- Softens the end of travel when a carriage is driven against its stop for homing, with up to 300 N, again and again.
- Sits on a plain steel or aluminium spigot, 18 mm across and 4 mm long, against a flat face at least 25 mm wide. Datum: that face.
- The narrower of the two stops is a flat metal ring, 19.6 to 25.7 mm across; each arrives 8 mm from the datum.
- A 12 mm ball screw turns through the middle and must never be touched.
- Should give less than 1 mm at 300 N, so that homing stays repeatable.
- Must stay on its spigot without glue. Grease is present.
- 10,000 a year.

Grease points to NBR, and the small travel to a hard grade, 90 Shore A. A plain ring is enough: 24 mm outside, 8 mm long, pressed in a two-plate mould.

The stop meets it between 19.6 and 23 mm, about 114 mm², so 300 N is 2.6 MPa. I expect some 0.7 mm of give, to be measured on samples.

The bore is 17.2 mm, stretched by 0.8 mm over the spigot. A small bead, 0.25 mm high, half way along the spigot adds grip. The outside stays within the backing face, so the rim is supported all round. The four edges are bevelled by 0.5 mm. Both ends of the bore are the same size, but the bead lies near one of them, and that end goes on first.

The model, in CadQuery:

```python
"""Buffer. Stretched over a spigot, which the bead in its bore grips."""

import cadquery as cq

SPIGOT_D, SPIGOT_L = 18, 4  # the metal spigot that carries the buffer
BUFFER_D, BUFFER_L, BUFFER_EDGE, BUFFER_STRETCH, BUFFER_BEAD = 24, 8, 0.5, 0.8, 0.25


def sleeve(bore, outside, length, edge):
    """A ring with all four edges broken."""
    return (
        cq.Workplane("XY")
        .circle(outside / 2)
        .circle(bore / 2)
        .extrude(length)
        .faces("<Z or >Z")
        .edges()
        .chamfer(edge)
    )


bore, bead = SPIGOT_D - BUFFER_STRETCH, SPIGOT_L / 2
bead_ring = (
    cq.Workplane("XZ")
    .polyline([(bore / 2, bead - 1), (bore / 2, bead + 1), (bore / 2 - BUFFER_BEAD, bead)])
    .close()
    .revolve(360, (0, 0, 0), (0, 1, 0))
)

result = sleeve(bore, BUFFER_D, BUFFER_L, BUFFER_EDGE).union(bead_ring)
```
